Eight of these plungers move air in a pipetting head, each through its own 4.3 mm bore, which makes 2,400 a year. Taking the underside of the drive bar as zero, with the bar at its zero position, the upper end floats in a groove 4.6 mm wide and 3.1 mm deep above that face, held by a 1.52 mm keeper plate just below it with a 3.0 mm slot open at one side; a 4 x 1 mm O-ring sits in a fixed 5.6 mm seat from 25.0 to 26.4 mm below, and a fixed spigot with a 2 mm air hole fills the bore from 59 mm below. The bar moves 20 mm up and 8 mm down, and the ring must seal throughout at 10 to 20% squeeze, with up to 1.4 N of drag either way, in damp air with some ethanol vapour.

The seal sets the diameter: 4.0 mm leaves 0.8 mm for the 1 mm ring, a 20% squeeze, and clears the bore by 0.15 mm all round. That squeeze is the upper limit, so the grinding tolerance must lie below 4.0 mm.

Travel sets the length. The lower end lies 50 mm below the bar's face. With the bar fully up it is still 3.6 mm beyond the seal seat, and fully down it stops 1 mm above the spigot.

At the top, a 3 mm head has 0.1 mm of end play in the groove. A neck 2.4 mm across and 1.8 mm long takes the keeper. Head and neck can both shift 0.3 mm sideways, so the piston follows its seal. At 1.4 N the neck sees about 0.3 MPa.

I turn it from 316 stainless for the damp air, then grind it centreless and polish it for the seal. The head has the shank's diameter, so no shoulder blocks the grinding. The lower end tapers 0.4 mm per side over 1 mm, to enter the ring without cutting it.

The part in OpenSCAD (millimetres):

```openscad
// Piston.

$fn = 96;

piston_d = 4;
piston_l = 53;
piston_head = 3;
neck_d = 2.4;
neck_l = 1.8;

r = piston_d / 2;
end = piston_head - piston_l;

rotate_extrude()
    polygon([
        [0, end],
        [r - 0.4, end],
        [r, end + 1],
        [r, -neck_l],
        [neck_d / 2, -neck_l],
        [neck_d / 2, 0],
        [r, 0],
        [r, piston_head],
        [0, piston_head]
    ]);
```
